The cabinet of a hotel delivery robot stands on this part, above the electronics. Origin: on the ground under the body's middle; x forward, y left, z up, in mm.

- Rests at z 250 on six M6-tapped posts: (95, ±60), (15, ±178), (-190, ±85).
- Carries four M5-tapped uprights at (-108, ±160) and (125, ±160), each pressing down with up to 200 N.
- Holds the cabinet skins' lugs by M4 screws at z 276. Lug faces: y ±193 at x ±85; x 228 at y ±75; x -218 at y ±70.
- Holds the base skins, inner faces near y ±206.5, by screws at z 226: M5 at x -5, M4 at x -24.
- Holds the lidar slot's back wall by M3 screws at (44, ±197, 238).
- Holds two 12 thick drop sensors at (196, ±46, 247), aimed 9° outward, 16° down.
- Carries four M4-tapped door rods at (-30, ±178) and (-140, ±164).
- Holds the feet of the door drives by M4 screws at (1.3, 144), (41.3, 144), (-46.7, -130), (-86.7, -130), (22.3, -150.5), (42.3, -150.5), (87, -175.5) and (-63, 161.5).
- Holds by M3 threads the door board at x -50 and 70, y -30 and 50; three sonars at (217.5, ±16), (213.7, ±121.8) and (203.8, ±152.2); and the dock sensor at (-216, ±25).
- Passes cables through 30 mm holes at (50, -82) and (-180, 112).
- Passes a key through 8 mm holes to the deck's screws at (170, ±92) and (110, ±135), to the power board's at (-17, 11), (-155, 11), (-35, 96) and (-112, 96), and to the computer's at x -24 and -166, y -55 and -95. Silicone plugs shut the eight holes over the power board and the computer, so that no spill drips on them.
- Indoors; drinks may spill from above.
- 3,000 a year.

Many things hang on this floor at different angles, so I make it one sheet with the brackets bent out of it. It is 3 mm mild steel, laser cut, bent and powder coated. Fourteen tabs are folded from the blank. Eight stand up for the cabinet skins, two hang down for the base skins and two for the slot's back wall. The last two stand beside the drop sensors, which hang through the windows that their tabs leave.

The front uprights set the thickness. Each stands 81 mm outside the line between its two nearest posts. With 200 N on it, the bending moment is 16,200 N mm. Holes leave about 125 mm of sheet along that line, so the stress is 16,200 / (125 x 3² / 6) = 86 MPa, against a yield of 235.

The tabs for the cabinet skins are 24 mm wide and reach 8 mm past their screws. Every bend has a relief at each end, so the sheet does not tear there.

The part in CadQuery (millimetres):

```python
"""Cabinet floor. Its underside is drawn at z = 0, which is z 250 above the ground; x and y are the robot's."""

import math
import cadquery as cq

LENGTH, WIDTH = 490, 416
BOW, CORNER = 1750, 75  # radii of the four sides and the four corners
BOW_SHIFT = 18  # each half of a side has its centre this far past the middle, for draft
WALL = 3
SWELL = 2  # the base stands this far outside the cabinet
FAR = 300  # clear of the outline, for cutters
SLOT_X = 32
SLOT_TOP = 250
NECK = [(SLOT_X - 2, 212), (55, 185), (125, 50)]  # the slot's back wall, left half
NECK_SCREW_X, NECK_SCREW_Z, NECK_TAB_W = 44, 238, 12  # a screw at each end of the slot
GROOVE_X = -125
GROOVE_IN = 14
SONAR_SPLAY = 18
EAR_X, PIN_X, SHELL_SCREW_Z = -5, -24, 226  # screws of the front and of the rear shell
SHELL_TAB_W = 34
DECK_CUPS = [(x, s * y) for x, y in ((170, 92), (110, 135)) for s in (1, -1)]
LUG_W = 24
LUG_SCREW_Z = 276
SIDE_LUG_X, SIDE_LUG_Y = (-85, 85), 193
FOOT_LUG_X = 228
FOOT_LUG_Y = 75
SILL_LUG_X = -218
SILL_LUG_Y = 70
DOOR_STEP = 14
UPPER, LOWER = "upper", "lower"
DOOR_IN = {UPPER: 0, LOWER: DOOR_STEP}
YOKE_Y = 189
BAY_W = 287
STEEL_T = 3
FLOOR_Z = SLOT_TOP
FLOOR_TOP = FLOOR_Z + STEEL_T
PLATE_IN = 3
SLOT_POSTS = [(x, s * y) for x, y in ((95, 60), (15, 178), (-190, 85)) for s in (1, -1)]
BEND_R = 3  # inner bend radius
GROMMET_D, KEY_HOLE = 30, 8
FLOOR_WAYS = {"data": (50, -82), "trunk": (-180, 112)}  # neither lies over a board
TIE_HOLE, TIE_PITCH = 4.5, 10
TIES = {  # a pair of holes for each cable tie: x, y and the cable's direction
    "door motor 2": (6, -72, 290), "cabinet": (122, 59, 8), "stop": (65, 105, 45),
    "sonar 1": (135, 95, 40), "sonar 2": (140, 5, 0), "sonar 3": (135, -95, -40),
}
UPRIGHT_X = (-108, 125)
UPRIGHT_Y = 160
ROD_X = {UPPER: -30, LOWER: -140}
BLOCK_AXIS = 11
DRIVE_SIDE = {UPPER: 1, LOWER: -1}  # where each door's motor stands
TAB_AHEAD = 52
BELT_IN = 13.5
PULLEY_D = 18.6
BELT_T = 1
BELT_OFF = 15.5  # the belt's middle from the gearbox's face
FLAG_AHEAD = {UPPER: 40, LOWER: 0}
IDLER_BRACKET = (34, 23)
RAIL_AHEAD = 12
RAIL_FOOT = 20
COMPUTER_HOLES = (142, 40, (0, 20))
COMPUTER_AT = (-95, -95)
POWER_BOARD, POWER_BOARD_AT = (148, 154), (-86, 83)  # its fuses stand along its outer edge, right behind the rear base shell
DOOR_BOARD, DOOR_BOARD_AT = (130, 90), (10, 10)
SIDES = (1, -1)
CLEAR = {3: 3.4, 4: 4.5, 5: 5.5, 6: 6.6}  # clearance holes


def side_y(x, inset=0):
    """Half width of the outline at x."""
    return WIDTH / 2 - BOW + math.sqrt((BOW - inset) ** 2 - (abs(x) + BOW_SHIFT) ** 2)


def end_x(y, inset=0):
    """Half length of the outline at y."""
    return LENGTH / 2 - BOW + math.sqrt((BOW - inset) ** 2 - y * y)


def corner_centre():
    x = y = 0
    for _ in range(10):
        x, y = end_x(y, CORNER), side_y(x, CORNER)
    return cq.Vector(x, y, 0)


def plan(inset=0):
    """A sheet with the outline: four bowed sides and four corner arcs."""
    centre, r = corner_centre(), CORNER - inset
    to_end = (centre - cq.Vector(LENGTH / 2 - BOW, 0, 0)).normalized()
    to_side = (centre - cq.Vector(-BOW_SHIFT, WIDTH / 2 - BOW, 0)).normalized()
    a = centre + to_end * r
    b = centre + to_side * r
    middle = centre + (to_end + to_side).normalized() * r
    x, y = b.x / 2, side_y(b.x / 2, inset)
    return (
        cq.Workplane("XY")
        .moveTo(0, -side_y(0, inset))
        .threePointArc((x, -y), (b.x, -b.y))
        .threePointArc((middle.x, -middle.y), (a.x, -a.y))
        .threePointArc((end_x(0, inset), 0), (a.x, a.y))
        .threePointArc((middle.x, middle.y), (b.x, b.y))
        .threePointArc((x, y), (0, side_y(0, inset)))
        .close()
        .extrude(STEEL_T)
        .mirror("YZ", union=True)
    )


def edge(x, y, turn=0, z=0):
    return cq.Location((x, y, z), (0, 0, 1), turn)


def front_sonars():
    """Middle of each ultrasonic pair's face, looking along its x."""
    corner = corner_centre()
    splayed = [edge(corner.x, side * corner.y, side * SONAR_SPLAY) * edge(CORNER - 1.5, 0) for side in SIDES]
    return [splayed[0], edge(LENGTH / 2 + 0.5, 0), splayed[1]]


def neck_places(z):
    """On the face of the slot's back wall, near each end; x points out of it."""
    (x0, y0), (x1, y1) = NECK[:2]
    y, turn = y0 + (NECK_SCREW_X - x0) * (y1 - y0) / (x1 - x0), math.degrees(math.atan2(x1 - x0, y0 - y1))
    return [edge(NECK_SCREW_X - 0.2, side * y, side * turn, z) for side in SIDES]


NECK_SCREWS = neck_places(NECK_SCREW_Z)
NECK_TABS = [place * edge(-2.4, 0) for place in neck_places(0)]


def spots(places, points):
    """The x and y of these points of each place."""
    return [(place * edge(x, y)).toTuple()[0][:2] for place in places for x, y in points]


def grid(x_pitch, y_pitch, at=(0, 0)):
    return [(at[0] + i * x_pitch / 2, at[1] + j * y_pitch / 2) for i in SIDES for j in SIDES]


def pair(x, y):
    return [(x, y), (x, -y)]


def board_holes(size, at=(0, 0)):
    return grid(size[0] - 10, size[1] - 10, at)


def arm_y(which):
    """Inner face of a yoke's arm."""
    return YOKE_Y - DOOR_IN[which]


def tab_x(which):
    """Front face of a yoke's tab, on which the belt is clamped."""
    return ROD_X[which] + TAB_AHEAD


def flag_x(which):
    """Front face of the yoke's flag, which the end switches see."""
    return tab_x(which) + FLAG_AHEAD[which]


def belt_y(which):
    return arm_y(which) - BELT_IN


def pulley_x(which):
    return tab_x(which) + BELT_T + PULLEY_D / 2


DOORS = (UPPER, LOWER)
UPRIGHTS = [(x, side * UPRIGHT_Y) for x in UPRIGHT_X for side in SIDES]
RODS = [spot for which in DOORS for spot in pair(ROD_X[which], arm_y(which) - BLOCK_AXIS)]
SONAR_SCREWS = pair(-28, 16)
DROP_BODY = (20, 12, 34)
DROP_HOLES = [(-7, 14), (-7, 24)]
DROP_AIM = (196, 46, 247, 9, 16)  # x, y, z, heading, dip: out of the lidar's slot, to the floor 900 ahead of the castors and 60 outside them
DROP_TAB = (28, 28)
DOCK_SCREWS = pair(-15, 25)
POWER_HOLES = [*board_holes(POWER_BOARD), (51, 13), (-26, 13)]
MOTOR_FOOT_SCREWS = [(-31, -16), (9, -16)]
IDLER_FOOT_SCREWS = [(side * 10, IDLER_BRACKET[1] - 7) for side in SIDES]
RAIL_SCREW = (RAIL_FOOT - 7, 0)
IDLER_OFF = 9

drop_x, drop_y, drop_z, heading, dip = DROP_AIM
DROP_LINES = [edge(drop_x, side * drop_y, side * heading, drop_z) for side in SIDES]
DROP_FLANKS = [
    edge(drop_x, side * drop_y, side * heading) * edge(-7, -side * DROP_BODY[1] / 2, side * 90)
    for side in SIDES
]
DROP_SCREWS = [  # where they pass through the tabs
    line * cq.Location((0, 0, 0), (0, 1, 0), dip) * edge(x, -side * DROP_BODY[1] / 2, 90, z)
    for line, side in zip(DROP_LINES, SIDES)
    for x, z in DROP_HOLES
]
DOCK_SENSOR = edge(GROOVE_IN - LENGTH / 2, 0, 180)
MOTOR_BRACKETS = [
    edge(pulley_x(which), DRIVE_SIDE[which] * (belt_y(which) - BELT_OFF), turn)
    for which, turn in zip(DOORS, (0, 180))
]
IDLER_FOOT = edge(pulley_x(UPPER), -DRIVE_SIDE[UPPER] * belt_y(UPPER) + IDLER_OFF)
RAILS = [edge(flag_x(which) + RAIL_AHEAD, -DRIVE_SIDE[which] * belt_y(which)) for which in DOORS]


def flange(plate, place, width, height, down=False, window=None):
    """Bends a flange out of the plate, with a relief at each end. place: where its outer face meets the plate's, x pointing outward."""
    t, r = STEEL_T, BEND_R
    setback = r + t
    half = width / 2
    out = window or height + 10
    c = math.sqrt(0.5)
    opening = (
        cq.Workplane("XY", origin=(-setback, 0, -0.1))
        .polyline([
            (-t, -half - t), (out, -half - t), (out, half + t), (-t, half + t),
            (-t, half), (0, half), (0, -half), (-t, -half),
        ])
        .close()
        .extrude(t + 0.2)
    )
    bent = (
        cq.Workplane("XZ", origin=(-setback, half, 0))
        .moveTo(0, 0)
        .threePointArc((setback * c, setback * (1 - c)), (setback, setback))
        .lineTo(setback, height)
        .lineTo(r, height)
        .lineTo(r, setback)
        .threePointArc((r * c, setback - r * c), (0, t))
        .close()
        .extrude(width)
    )
    if down:
        bent = bent.rotate((0, 0, t / 2), (1, 0, t / 2), 180)
    return plate.cut(opening.val().moved(place)).union(bent.val().moved(place))


def drill(plate, points, d):
    """Upright holes through the plate."""
    return plate.cut(cq.Workplane("XY", origin=(0, 0, -6)).pushPoints(points).circle(d / 2).extrude(12))


def bore(plate, places, d, depth=12):
    """Holes through the flanges, along the x axis of each place; z is above the ground."""
    cutter = cq.Workplane("YZ", origin=(-depth / 2, 0, 0)).circle(d / 2).extrude(depth).val()
    for place in places:
        plate = plate.cut(cutter.moved(edge(0, 0, 0, -FLOOR_Z) * place))
    return plate


def shell_tab(side):
    """Behind the base shells' seam."""
    x = (EAR_X + PIN_X) / 2
    return edge(x, side * (side_y(x, WALL - SWELL) - 0.16), side * 90.8)


def shell_screws(x):
    return [edge(x, side * (side_y(x, -SWELL) + 0.02), side * 90.8, SHELL_SCREW_Z) for side in SIDES]


PANEL_TABS = [place for side in SIDES for place in (*[edge(x, side * SIDE_LUG_Y, side * 90) for x in SIDE_LUG_X], edge(FOOT_LUG_X, side * FOOT_LUG_Y, 0), edge(SILL_LUG_X, side * SILL_LUG_Y, 180))]
PANEL_SCREWS = [edge(0, 0, 0, LUG_SCREW_Z) * place for place in PANEL_TABS]
BASE_SCREWS = spots([edge(*POWER_BOARD_AT)], POWER_HOLES) + spots([edge(*COMPUTER_AT)], grid(*COMPUTER_HOLES))  # of the power board and the computer, which come out sideways
KEY_WAYS = [(x, y) for x, y in BASE_SCREWS if y < BAY_W / 2]  # a key reaches them from the lower bay, and the other two from the side
FOOT_SCREWS = spots(MOTOR_BRACKETS, MOTOR_FOOT_SCREWS) + spots(RAILS, [RAIL_SCREW]) + spots([IDLER_FOOT], IDLER_FOOT_SCREWS)
CLINCH = {3: (4.2, 6.3, 1.5), 4: (5.4, 7.9, 2), 5: (6.4, 8.7, 2), 6: (8.7, 11, 4)}  # shank, body, height

tall = LUG_SCREW_Z + 8 - FLOOR_Z
behind_groove = cq.Workplane("XY", origin=(GROOVE_X + 5 - FAR, 0, 0)).box(FAR, 2 * FAR, STEEL_T, centered=(False, True, False))
plate = plan(PLATE_IN).cut(behind_groove).union(plan(GROOVE_IN + 2 * WALL))

for place in PANEL_TABS:
    plate = flange(plate, place, LUG_W, tall)
for side in SIDES:
    plate = flange(plate, shell_tab(side), SHELL_TAB_W, FLOOR_TOP - SHELL_SCREW_Z + 9, down=True)
for place in NECK_TABS:
    plate = flange(plate, place, NECK_TAB_W, FLOOR_TOP - NECK_SCREW_Z + 6, down=True, window=24)
for place in DROP_FLANKS:  # the sensor hangs in the window that its tab leaves
    plate = flange(plate, place, DROP_TAB[0], DROP_TAB[1], window=DROP_TAB[1] + 4)

plate = bore(plate, NECK_SCREWS + DROP_SCREWS, 3)
plate = drill(plate, DECK_CUPS + KEY_WAYS, KEY_HOLE)
plate = drill(plate, SLOT_POSTS, CLEAR[6])
plate = drill(plate, UPRIGHTS, CLEAR[5])
plate = drill(plate, RODS, CLEAR[4])
plate = drill(plate, list(FLOOR_WAYS.values()), GROMMET_D)
plate = drill(plate, spots([edge(*tie) for tie in TIES.values()], pair(0, TIE_PITCH / 2)), TIE_HOLE)
plate = drill(plate, FOOT_SCREWS, CLINCH[4][0])
plate = drill(plate, board_holes(DOOR_BOARD, DOOR_BOARD_AT) + spots(front_sonars(), SONAR_SCREWS) + spots([DOCK_SENSOR], DOCK_SCREWS), 3)
plate = bore(plate, PANEL_SCREWS + shell_screws(PIN_X), CLINCH[4][0], 14)
plate = bore(plate, shell_screws(EAR_X), CLINCH[5][0], 14)

result = plate
```
